Drivers climb onto a vineyard tractor from the left, and the floor is 760 mm above the ground.

Design the step that hangs below the floor's edge:
- The floor ends in an upright flange of 6 mm steel, 45 mm deep, with two M8 bolts 28 mm below the floor and 120 mm apart
- The foot should find the tread about 480 mm above the ground
- It holds 1,200 N, even at the tread's outer edge
- Boots are muddy; mud must fall through and soles must grip
- It stays within 150 mm of the flange, because vines brush past
- A dealer must be able to replace it after a knock

I hang the whole step from one folded sheet: a back plate, a tread folded out at the bottom and a tapering flange up each side. It unbolts with two M8 bolts.

The tread is 275 mm wide and reaches 128 mm out. With 1,200 N on its edge, the six drain slots leave 191 mm of 4 mm sheet to carry 1,200 × 85 mm, which gives 200 MPa. The worst place is the back plate below its window. There the load's moment, 1,200 × 126 mm, reaches the sides by twist, half each way, through 45 mm of plate and some 35 mm of tread inside the slots: 3 × 75,600 / (80 × 4²) gives 177 MPa in shear, which counts as roughly 307 MPa in tension. Mild steel would yield, so I use S355. It has little to spare, so the step needs a load test with a foot in the middle.

The slots alone don't give soles a grip: they run outward, the way a boot slips off, and the sheet between them is smooth. So three rows of weld bead, 3 mm high, cross the sheet between the slots, 60, 85 and 110 mm out. Each bead is 20 mm long and stops 4 mm short of the slots, so that welding doesn't melt their edges.

The side flanges stiffen the back plate, in which a window lets mud through. The window starts 49 mm above the tread, so a boot's toe stops at the plate, with 124 mm of tread under it. The side flanges taper from the tread's depth to 30 mm at the top.

The bolts sit only 17 mm above the floor flange's lower edge, so they are pulled hard: about 9 kN in all. They also stand off-centre, and a foot near the tread's far end can put nearly all of that pull on one of them, with about 2 kN across it, which an M8 bolt of class 8.8 still holds. Such a load also twists the back plate between foot and bolts, so the step needs a load test there.

CAD program (FreeCAD, mm):

```python
"""Step, drawn from the lower front corner of its back plate, 485 mm above the ground: x to the rear, y up, z outward from the floor's flange."""

import math
import FreeCAD as App
import Part
from FreeCAD import Vector

CLEAR = {3: 3.4, 4: 4.5, 5: 5.5, 6: 6.6, 8: 9, 10: 11, 12: 13.5, 16: 17.5, 20: 22}


def outline(corners):
    """A face through corners (x, y) or (x, y, fillet radius)."""
    spots, bends, edges = [Vector(c[0], c[1], 0) for c in corners], [], []
    for k, (corner, spot) in enumerate(zip(corners, spots)):
        radius = corner[2] if len(corner) > 2 else 0
        if not radius:
            bends.append((spot,))
            continue
        back = (spots[k - 1] - spot).normalize()
        ahead = (spots[(k + 1) % len(spots)] - spot).normalize()
        half = back.getAngle(ahead) / 2
        middle = (back + ahead).normalize() * (radius / math.sin(half) - radius)
        reach = radius / math.tan(half)
        bends.append((spot + back * reach, spot + middle, spot + ahead * reach))
    for bend, following in zip(bends, bends[1:] + bends[:1]):
        if len(bend) > 1:
            edges.append(Part.Arc(*bend).toShape())
        if (bend[-1] - following[0]).Length > 1e-6:
            edges.append(Part.makeLine(bend[-1], following[0]))
    return Part.Face(Part.Wire(edges))


def rectangle(x0, x1, y0, y1, radius=0):
    return outline([(x0, y0, radius), (x1, y0, radius), (x1, y1, radius), (x0, y1, radius)])


def slot(a, b, width):
    """A round-ended slot between two centres."""
    a, b = Vector(a[0], a[1], 0), Vector(b[0], b[1], 0)
    along = (b - a).normalize() * (width / 2)
    across = Vector(-along.y, along.x, 0)
    return Part.Face(Part.Wire([
        Part.makeLine(a - across, b - across),
        Part.Arc(b - across, b + along, b + across).toShape(),
        Part.makeLine(b + across, a + across),
        Part.Arc(a + across, a - along, a - across).toShape(),
    ]))


def pad(face, start, end, plane=App.Placement()):
    """Extrudes a face between two depths."""
    solid = face.translated(Vector(0, 0, start)).extrude(Vector(0, 0, end - start))
    return solid.transformed(plane.toMatrix())


def edge_plane(a, b):
    """The plane of the sheet with its origin at a and x towards b."""
    angle = math.degrees(math.atan2(b[1] - a[1], b[0] - a[0]))
    return App.Placement(Vector(a[0], a[1], 0), App.Rotation(Vector(0, 0, 1), angle))


def flange_plane(a, b, angle, thickness, radius):
    """The plane of a flange folded at the edge a to b of a sheet that lies to the right of it; a positive angle folds up."""
    hinge = radius + thickness if angle > 0 else -radius
    fold = App.Placement(Vector(0, 0, 0), App.Rotation(Vector(1, 0, 0), angle), Vector(0, 0, hinge))
    return edge_plane(a, b) * fold


def flange(a, b, angle, shape, thickness, radius):
    """The bend and the flange; shape is its height, or its corners along the edge and away from it."""
    length = math.dist(a, b)
    hinge = radius + thickness if angle > 0 else -radius
    section = Part.Face(Part.makePolygon([
        Vector(0, 0, 0), Vector(0, 0, thickness), Vector(length, 0, thickness), Vector(length, 0, 0), Vector(0, 0, 0)]))
    bend = section.revolve(Vector(0, 0, hinge), Vector(1, 0, 0), angle)
    face = outline(shape) if isinstance(shape, list) else rectangle(0, length, 0, shape)
    return [bend.transformed(edge_plane(a, b).toMatrix()),
            pad(face, 0, thickness, flange_plane(a, b, angle, thickness, radius))]


FLOOR_Z = 760
STEP_BOLTS = [(1060, 732), (1180, 732)]
STEP_X, STEP_LENGTH, STEP_Z, STEP_SHEET = 925, 275, 485, 4


def make_step():
    high, tread = FLOOR_Z - 8 - STEP_Z, 120
    plate = Part.makeBox(STEP_LENGTH, high, STEP_SHEET)
    openings = [Part.makeCylinder(CLEAR[8] / 2, STEP_SHEET, Vector(x - STEP_X, z - STEP_Z, 0)) for x, z in STEP_BOLTS]
    openings.append(pad(rectangle(30, STEP_LENGTH - 30, 45, 165, 15), 0, STEP_SHEET))
    plate = plate.cut(openings)

    flanges = flange((STEP_LENGTH, 0), (0, 0), 90, tread, STEP_SHEET, STEP_SHEET)
    flanges += flange((0, 0), (0, high), 90, [(0, 0), (high, 0), (high, 22), (30, tread, 15), (0, tread)], STEP_SHEET, STEP_SHEET)
    flanges += flange((STEP_LENGTH, high), (STEP_LENGTH, 0), 90, [(0, 0), (high, 0), (high, tread), (high - 30, tread, 15), (0, 22)], STEP_SHEET, STEP_SHEET)
    step = plate.multiFuse(flanges).removeSplitter()

    tread_plane = flange_plane((STEP_LENGTH, 0), (0, 0), 90, STEP_SHEET, STEP_SHEET)
    step = step.cut([pad(slot((x, 35), (x, 95), 14), 0, STEP_SHEET, tread_plane) for x in range(32, STEP_LENGTH - 20, 42)])
    beads = [slot((x - 7, y), (x + 7, y), 6) for x in range(53, STEP_LENGTH - 40, 42) for y in (52, 77, 102)]  # welded on after folding, across the way a boot slips off
    step = step.multiFuse([pad(bead, STEP_SHEET, STEP_SHEET + 3, tread_plane) for bead in beads])
    return step.removeSplitter()


result = make_step()
Part.show(result)
```
